- Grips a drone's arm tube, 20 mm outside, thin-walled carbon that must not be drilled or scored. The grip also stops the tube from turning.
- It sits between two flat plates 32 mm apart, which are drawn together by two M2.5 bolts. The bolts cross the tube's axis at right angles, 15 mm either side of it.
- The same part serves at both ends of the arm. At the root, two of them 23 mm apart carry up to 360 N each, parallel to the plates.
- When the arm is folded, the side of one clamp rests against a stop face 18.5 mm from the tube's axis.
- Outdoors, in damp and grit.
- 8,000 a year, at low cost and mass.

At 8,000 a year a mould pays, and nylon grips carbon without scoring it. The clamp is a collar 37 mm wide, so its sides lie on the stop face, and 5.5 mm thick along the tube.

Bolts can only squeeze the tube if the collar can close. A 1 mm slit therefore splits it into two jaws, one behind each plate. One side is open. On the other, a 3.5 mm strap ties the jaws, so there is one piece to handle and both bolts still squeeze.

A pocket from each flat back leaves walls of about 1.1 mm, which cool evenly and save weight. The outside, pockets and bolt holes have 0.6° of draft, and two slides form the seat and slits. The seat's edges are eased by 0.5 mm for the tube.

The strap is the weak spot, estimated at 54 MPa under the full load and still to be tested. Bolts and plates hold the jaws even if it yields.

The model, in FreeCAD:

```python
"""Tube clamp. A slit collar of two jaws, drawn together by two through bolts. The tube runs along x, and the flat backs lie against the two plates."""

import math

import FreeCAD as App
import Part
from FreeCAD import Vector

M25_CLEAR = 2.7
ARM_TUBE_D = 20
CLAMP_W, CLAMP_STACK, CLAMP_T, CLAMP_GAP, CLAMP_BOLT_Y, CLAMP_EDGE_R = 37, 32, 5.5, 1, 15, 2
CLAMP_STRAP, CLAMP_LEAD_IN = 3.5, 0.5  # the strap that ties a clamp's jaws
CLAMP_POCKET, CLAMP_POCKET_DEPTH, CLAMP_WALL, DRAFT, MOULD_R = (25, 3.3), 13.5, 1.1, 0.6, 0.5


def slot(a, b, across):
    """A slot's outline around the end centres a and b, with across as its half width."""
    along = (b - a).normalize() * across.Length
    return Part.Wire([
        Part.LineSegment(a + across, b + across).toShape(),
        Part.Arc(b + across, b + along, b - across).toShape(),
        Part.LineSegment(b - across, a - across).toShape(),
        Part.Arc(a - across, a - along, a + across).toShape(),
    ])


def rounded_rectangle(width, height, r, z):
    """A rectangle's outline with round corners, centred on the z axis."""
    x, y = width / 2, height / 2
    s = r * (1 - math.sqrt(0.5))
    return Part.Wire([
        Part.LineSegment(Vector(r - x, -y, z), Vector(x - r, -y, z)).toShape(),
        Part.Arc(Vector(x - r, -y, z), Vector(x - s, s - y, z), Vector(x, r - y, z)).toShape(),
        Part.LineSegment(Vector(x, r - y, z), Vector(x, y - r, z)).toShape(),
        Part.Arc(Vector(x, y - r, z), Vector(x - s, y - s, z), Vector(x - r, y, z)).toShape(),
        Part.LineSegment(Vector(x - r, y, z), Vector(r - x, y, z)).toShape(),
        Part.Arc(Vector(r - x, y, z), Vector(s - x, y - s, z), Vector(-x, y - r, z)).toShape(),
        Part.LineSegment(Vector(-x, y - r, z), Vector(-x, r - y, z)).toShape(),
        Part.Arc(Vector(-x, r - y, z), Vector(s - x, s - y, z), Vector(r - x, -y, z)).toShape(),
    ])


def clamp_room(length):
    """A tube clamp's seat with its lead-ins, and the slit on either side: one is open, the other ends at the strap."""
    seat, face, beyond = ARM_TUBE_D / 2, CLAMP_T / 2, CLAMP_W / 2 + 2 * CLAMP_GAP
    half = [(face - CLAMP_LEAD_IN, seat), (face, seat + CLAMP_LEAD_IN), (length / 2, seat + CLAMP_LEAD_IN), (length / 2, 0)]
    points = [Vector(-x, y, 0) for x, y in reversed(half)] + [Vector(x, y, 0) for x, y in half]
    profile = Part.Face(Part.makePolygon(points + points[:1]))
    room = profile.revolve(Vector(0, 0, 0), Vector(1, 0, 0), 360)
    r = CLAMP_GAP / 2
    slits = []
    for near, far in ((0, beyond), (-beyond, -seat - CLAMP_STRAP)):
        outline = slot(Vector(-length / 2, near + r, 0), Vector(-length / 2, far - r, 0), Vector(0, 0, r))
        slits.append(Part.Face(outline).extrude(Vector(length, 0, 0)))
    return room.multiFuse(slits).removeSplitter()


back = CLAMP_STACK / 2
slope = math.tan(math.radians(DRAFT))

pocket_length, pocket_width = CLAMP_POCKET
end = (pocket_length - pocket_width) / 2
outlines = []
for depth in (0, CLAMP_POCKET_DEPTH):
    z = back - depth
    outlines.append(slot(Vector(0, -end, z), Vector(0, end, z), Vector(pocket_width / 2 - depth * slope, 0, 0)))
pocket = Part.makeLoft(outlines, True, True)
wall = Part.makeCylinder(ARM_TUBE_D / 2 + CLAMP_WALL, CLAMP_T, Vector(0, 0, -CLAMP_T / 2))
wall.rotate(Vector(0, 0, 0), Vector(0, 1, 0), 90)
pocket = pocket.cut(wall).removeSplitter()
# every edge of the pocket's bottom, which lies well below its mouth
pocket = pocket.makeFillet(MOULD_R, [e for e in pocket.Edges if e.BoundBox.ZMax < back - 1])

inset = back * slope
clamp = Part.makeLoft([
    rounded_rectangle(CLAMP_T, CLAMP_W, CLAMP_EDGE_R, 0),
    rounded_rectangle(CLAMP_T - 2 * inset, CLAMP_W - 2 * inset, CLAMP_EDGE_R - inset, back),
], True, True)
clamp = clamp.cut(pocket)
for y in (-CLAMP_BOLT_Y, CLAMP_BOLT_Y):
    clamp = clamp.cut(Part.makeCone(M25_CLEAR / 2, M25_CLEAR / 2 + inset, back, Vector(0, y, 0)))
clamp = clamp.fuse(clamp.mirror(Vector(0, 0, 0), Vector(0, 0, 1))).removeSplitter()
clamp = clamp.cut(clamp_room(2 * CLAMP_T)).removeSplitter()

result = clamp
Part.show(result)
```
